Inside a robot's turning column, a bundle of wires and a hose rises along the axis and twists by half a turn each way. Its upper end needs an anchor that turns with the column.

Positions are from the column's axis and the underside of the motor plate above:

- The plate has two M3 threads, 22 and 32 mm from the axis on one side.
- The bundle is to be tied within 12 mm of the axis at two heights, 55 and 100 mm below the plate.
- A vacuum joint under the plate takes up 6 mm on that side of the axis.
- A motor begins 16 mm from the axis on the opposite side.
- Sideways pull at the lower tie: 5 N.
- No sharp edge may face the wires.
- Make 300 a year.

What twists evenly is a bundle held near the axis, so the anchor has to come down close to it from screws that sit further out. One fold does that. I laser-cut a 14 mm wide strip of 2 mm 5052 and bend it to an L.

The short leg lies under the plate with two 3.4 mm holes. The long leg hangs 110 mm below the plate, which leaves 10 mm under the lower tie. Its face is 8 mm from the axis: 2 mm clear of the vacuum joint, with 24 mm to the motor for the bundle.

At 5 N, 100 mm down, the bend sees 0.5 Nm. A section of 14 × 2 mm has a modulus of 9.3 mm³, so the stress is 54 MPa, and the tip gives about 4 mm. The strip has no notches. Cable ties go round it, and tumbling takes off the cut edges.

CAD program (build123d, mm):

```python
"""Cable hanger. Z is the column's axis; the motor plate's underside is at z = 2, on top of the short leg."""

import math
from build123d import *

HANGER_L = 110
UNC6 = 3.505
SHEET_T = 2
CLEAR = {2: 2.4, 2.5: 2.9, 3: 3.4, UNC6: 3.8, 4: 4.5, 5: 5.5, 6: 6.6}
HEAD = {2.5: 4.5, 3: 5.5, UNC6: 5.7, 4: 7, 5: 8.5, 6: 10}
FROM_TOP = (Align.CENTER, Align.CENTER, Align.MAX)
CENTRE, FLIP = [(0, 0)], Rot(180, 0, 0)


def down(z, spots=CENTRE):
    return [Pos(x, y, z) * FLIP for x, y in spots]


HANGER_SCREWS = [(0, -22), (0, -32)]


def slab(sketch, z0, z1, mode=Mode.ADD, plane=Plane.XY):
    extrude(plane.offset(z0) * sketch, z1 - z0, dir=plane.z_dir, mode=mode)


def outline(*corners):
    """A sketch through corners (x, y) or (x, y, radius)."""
    with BuildSketch(mode=Mode.PRIVATE) as s:
        with BuildLine():
            Polyline(*[c[:2] for c in corners], close=True)
        make_face()
        for x, y, r in (c for c in corners if len(c) == 3):
            fillet(s.vertices().sort_by_distance((x, y, 0))[0], r)
    return s.sketch


def drilled(d, depth, places, point=False):
    with Locations(*places):
        Cylinder(d / 2, depth, align=FROM_TOP, mode=Mode.SUBTRACT)
    if point:
        with Locations(*[at * Pos(0, 0, -depth) for at in places]):
            Cone(0, d / 2, d / 2 / math.tan(math.radians(70)), align=FROM_TOP, mode=Mode.SUBTRACT)


def clearance(m, depth, places, sunk=0):
    """A screw's clearance hole, counterbored if sunk."""
    drilled(CLEAR[m], depth, places)
    if sunk:
        drilled(round(HEAD[m] + 1, 1), sunk, places)


def lip(t, a, b, high, way=1):
    """A flange on the edge a to b of a sheet that lies to its left, bent up (1) or down (-1) at a radius of t; high is measured outside."""
    along = (Vector(b) - Vector(a)).normalized()
    out, z = along.cross(Vector(0, 0, 1)), lambda h: t / 2 + way * (h - t / 2)
    with BuildSketch(mode=Mode.PRIVATE) as s:
        with BuildLine():
            TangentArc((0, z(0)), (2 * t, z(2 * t)), tangent=(1, 0))
            Polyline((2 * t, z(2 * t)), (2 * t, z(high)), (t, z(high)), (t, z(2 * t)))
            TangentArc((0, z(t)), (t, z(2 * t)), tangent=(1, 0))
            Line((0, z(t)), (0, z(0)))
        make_face()
    extrude(Plane((*a, 0), x_dir=out, z_dir=-along) * s.sketch, math.dist(a, b), dir=along)


t = SHEET_T
with BuildPart() as p:
    slab(outline((-7, -38, 2), (7, -38, 2), (7, -12), (-7, -12)), 0, t)
    lip(t, (7, -12), (-7, -12), HANGER_L, -1)
    clearance(3, t, down(0, HANGER_SCREWS))

result = p.part
```
